- Raises the pen of an egg plotter when a micro servo turns.
- Datum: the servo's axis, level; "ahead" is toward the pen.
- Servo horn: one arm 1.5 mm thick, tapering from a 7 mm hub to a 4 mm round tip centred 14.5 mm out, with 1 mm holes every 2 mm from 6.5 to 14.5. They may be opened.
- Pen holder: hinged 17.5 above and 0.5 behind the axis. Its flat underside runs 5 mm below the hinge.
- With the horn 24° below level and ahead, the holder must stand 21° up. When the servo turns on downward, it must be free to sink to level.
- Lifting takes 10 N mm at the hinge; the servo gives 0.06 N m.
- An arm plate lies 6.9 mm behind the axis; the pen's near side passes 44 mm ahead when the holder is level.
- 100 a year.

The cam has to turn with the horn without slip, so the horn's arm lies in a pocket of its own outline with 0.15 mm of play. An M2 screw through the hole at 10.5 mm holds it; its head sits in the recess of a 15 mm ring. A spare 1.5 mm hole lies over the horn's last one.

From the ring a band, 3 mm wide and 5 thick, winds upward, doubles back in a hairpin and ends in a finger. The finger's length is set so that its tip meets the underside at 21°, about 8.5 mm from the hinge. There it pushes with 10 / 8.5, or about 1.2 N. At a lever of 14 mm that asks 0.017 N m of the servo.

With the pen raised, the whole cam lies ahead of the axis. It reaches 28 mm from the axis at the most, clear of the pen.

It is printed flat and solid in PETG, so the finger bends along its layers.

CAD program (build123d, mm):

```python
"""Lift cam. Origin on its screw, in the face toward the servo; X runs back, away from the pen, and Y up. The finger ends where it meets the raised holder.

The HINGE, SERVO and CAM places (Y back, Z up) are measured from one point on the arm; only their differences count here.
"""

from math import cos, radians, sin
from build123d import *

LIFT_POSE = 21
EDGE = 0.5
M2_CLEAR = 2.2
HINGE_Y, HINGE_Z = -11, 59.5
SERVO_Y, SERVO_Z = -11.5, 42
HORN_HUB_D = 7
HORN_T = 1.5
HORN_L = 14.5
HORN_TIP_D = 4
HORN_POSE = 24  # below level, toward the egg
CAM_AT = 10.5
CAM_PIN_D = 1.5
CAM_Y, CAM_Z = SERVO_Y - CAM_AT * cos(radians(HORN_POSE)), SERVO_Z - CAM_AT * sin(radians(HORN_POSE))
CAM_T, CAM_RECESS = 5, 2
RING_AT, RING_D, RING_HOLLOW_D = (-2, -1.3), 15, 11.4
BAND_W, BAND_START, BAND_R, BAND_ARC, BAND_RUN = 3, (4.8, -1.5), 11, 100, 5
HAIRPIN_R, HAIRPIN_ARC = 2.4, 168
HORN_PLAY = 0.15
HOLDER_H = 10


def horn_outline(play=0.0):
    with BuildSketch() as face:
        with BuildLine():
            Polyline((0, HORN_HUB_D / 2 - EDGE + play), (HORN_L, HORN_TIP_D / 2 + play), (HORN_L, -HORN_TIP_D / 2 - play), (0, EDGE - HORN_HUB_D / 2 - play), close=True)
        make_face()
        Circle(HORN_HUB_D / 2 + play)
        with Locations((HORN_L, 0)):
            Circle(HORN_TIP_D / 2 + play)
    return face.sketch


hinge = Vector(HINGE_Y - CAM_Y, HINGE_Z - CAM_Z)
up = Vector(sin(radians(LIFT_POSE)), cos(radians(LIFT_POSE)))
with BuildPart() as cam:
    with BuildSketch():
        with BuildLine():
            spiral = JernArc(BAND_START, (0, 1), BAND_R, BAND_ARC)
            run = Line(spiral @ 1, spiral @ 1 + (spiral % 1) * BAND_RUN)
            hairpin = JernArc(run @ 1, run % 1, HAIRPIN_R, -HAIRPIN_ARC)
            finger = ((hinge - hairpin @ 1).dot(up) - (HOLDER_H + BAND_W) / 2) / (hairpin % 1).dot(up)
            Line(hairpin @ 1, hairpin @ 1 + (hairpin % 1) * finger)
            offset(amount=BAND_W / 2)
        make_face()
        with Locations(RING_AT):
            Circle(RING_D / 2)
    extrude(amount=CAM_T)
    with Locations((*RING_AT, CAM_T)):
        Hole(RING_HOLLOW_D / 2, CAM_RECESS)
    with BuildSketch():  # the SG90 horn's arm lies in a pocket, which keys the cam
        with Locations((SERVO_Y - CAM_Y, SERVO_Z - CAM_Z)):
            add(horn_outline(HORN_PLAY), rotation=180 + HORN_POSE)
    extrude(amount=HORN_T, mode=Mode.SUBTRACT)
    Hole(M2_CLEAR / 2)
    with PolarLocations(HORN_L - CAM_AT, 1, start_angle=180 + HORN_POSE):  # a spare hole over the horn's last one
        Hole(CAM_PIN_D / 2)

result = cam.part
```
